On a mobile X-ray unit the hand switch and the mains plug each need a place to be parked, and one shape should suit both: 400 a year. The switch is a cylinder 18 mm in diameter with a 12 mm cord boot and a 4 mm cord below. The plug stands with its pins up; its boot grows from 14 to 18 mm over 22 mm, above which the body widens to 36 mm, and its cord is 10 mm thick. The holder goes on an upright wall 3 mm thick, fixed by 3.5 x 13 mm tapping screws from behind. It carries well under 1 kg, indoors, and is used many times a day.

Either item should drop in from above, with its cord slipping in from the front. The holder is a block of 38 x 32 x 34 mm with an 18.6 mm bore, 30 mm deep, over a 13 mm hole. The switch stands on the 4 mm floor with its boot through the hole. The plug's boot enters the bore until its widening body rests on the rim.

A 10.5 mm slot down the front passes the thicker cord but not the 18 mm bodies.

The bore's axis is 26 mm from the wall, so the plug's 36 mm body clears the wall by 8 mm. That also leaves 16.7 mm of material behind the bore for two 2.8 mm screw holes, 12 mm deep and 20 mm apart.

PETG is tough enough for daily knocks. The piece is printed standing up, as used, and no mould has to be paid for.

CAD program (FreeCAD, mm):

```python
"""Holder."""

import FreeCAD as App
import Part
from FreeCAD import Vector

SIDES = (-1, 1)  # either side of the bore's axis, along Y
HOLDER = (38, 32, 34)
HOLDER_X = 26
HOLDER_SCREWS = [(s * 10, 27) for s in SIDES]

length, width, h = HOLDER

# the cord slips out through this slot
slot = Part.makeBox(
    2 * (length - HOLDER_X), 10.5, h, Vector(HOLDER_X - 2 * length, -10.5 / 2, 0)
)

holder = Part.makeBox(length, width, h, Vector(-length, -width / 2, 0))
upright = [e for e in holder.Edges if e.BoundBox.ZLength > h / 2]
holder = holder.makeFillet(3, upright)

bore = Part.makeCylinder(13 / 2, h, Vector(-HOLDER_X, 0, 0))
counterbore = Part.makeCylinder(18.6 / 2, h - 4, Vector(-HOLDER_X, 0, 4))
holder = holder.cut(bore).cut(counterbore).cut(slot)

for y, z in HOLDER_SCREWS:
    holder = holder.cut(
        Part.makeCylinder(2.8 / 2, 12, Vector(0, y, z), Vector(-1, 0, 0))
    )

result = holder
Part.show(result)
```
